- Fixed middle panel of a drop-leaf dining table, 500 a year.
- Datum: centre of its underside; x across the table, y along the hinged edges.
- Raised leaves have 1,100 mm straight edges at x = ±351.5, with upper faces 40 mm above datum. Leave a gap of 1 to 2 mm.
- Hinges sit at y = 0 and ±450 on both sides. Their 5 mm screws enter 32 mm, at x = ±330.75 (15 mm either side of each hinge's centre) and x = ±310.75 (on centre).
- Ten 5 mm screws from the frame's fixings enter 25.5 mm, at (0, ±331), (±190, ±331) and (±242, ±220). The two at x = 0 stay put; the others allow 4 mm of movement either way in x.
- Loads: 1,000 N down in the middle; 112 N up on one row of hinges.
- Rooms at 30 to 70% humidity. The upper face is sanded and refinished between tenants.

Repeated sanding calls for solid timber, and pine keeps the panel to about 15 kg. I glue it up from staves with the grain along y. Swelling then runs in x, where the fixings give: I allow 1.1% of 700 mm, about 4 mm each side. Along the hinge rows the wood hardly moves.

The panel is 700 x 1,100 mm, which leaves 1.5 mm to each leaf. At 40 mm thick it lies level with them. All 28 pilot holes are 3.3 mm in diameter and 32 mm deep, so one drill setting serves both kinds of screw and 8 mm of wood remains for sanding.

The router drills the pilots, cuts the outline with 5 mm corners, and rounds the edges of both faces to 4 mm.

CAD program (CadQuery, mm):

```python
"""Centre top."""

import cadquery as cq

TOP_X, TOP_Y, TOP_T = 700, 1100, 40
SEAM, TOP_EDGE_R, TOP_CORNER_R = 1.5, 4, 5
FRAME_X, FRAME_Y = 600, 770
LEG_T = 42
RAIL_T = 30
SIDE_X, END_Y = (FRAME_X - LEG_T) / 2, (FRAME_Y - LEG_T) / 2  # all four aprons are set back alike
PILOT_D = 3.3
PILOT_DEPTH = 32
LEAF_HINGE_HOLES = [(20, -15), (20, 15), (40, 0)]
LEAF_HINGE_PITCH = 450
LEAF_PIN_X = (TOP_X + SEAM) / 2
BUTTON_L = 34
SWELL_GAP, END_GAP = 5, 1  # from a button's shoulder to the side or end apron
END_BUTTON_PITCH, SIDE_BUTTON_PITCH = 190, 440
END_BUTTON_Y = -END_Y + RAIL_T / 2 + END_GAP + BUTTON_L / 2
SIDE_BUTTON_X = SIDE_X - RAIL_T / 2 - SWELL_GAP - BUTTON_L / 2


def both(points):
    """The places on the right half, then their twins on the left."""
    return [*points, *((-x, -y) for x, y in points)]


TOP_SCREWS = [(LEAF_PIN_X - x, k * LEAF_HINGE_PITCH + y) for k in (-1, 0, 1) for x, y in LEAF_HINGE_HOLES]
BUTTON_SCREWS = [
    *((x, END_BUTTON_Y) for x in (-END_BUTTON_PITCH, 0, END_BUTTON_PITCH)),
    *((SIDE_BUTTON_X, y) for y in (-SIDE_BUTTON_PITCH / 2, SIDE_BUTTON_PITCH / 2)),
]
TOP_PILOTS = both([*BUTTON_SCREWS, *TOP_SCREWS])

# A panel that is glued up from staves and then shaped as one, its underside at z = 0.
board = (
    cq.Workplane("XY")
    .box(TOP_X, TOP_Y, TOP_T, centered=(True, True, False))
    .edges("|Z")
    .fillet(TOP_CORNER_R)
    .faces("|Z")
    .edges()
    .fillet(TOP_EDGE_R)
)

pilot_holes = cq.Workplane("XY").pushPoints(TOP_PILOTS).circle(PILOT_D / 2).extrude(PILOT_DEPTH)

result = board.cut(pilot_holes)
```
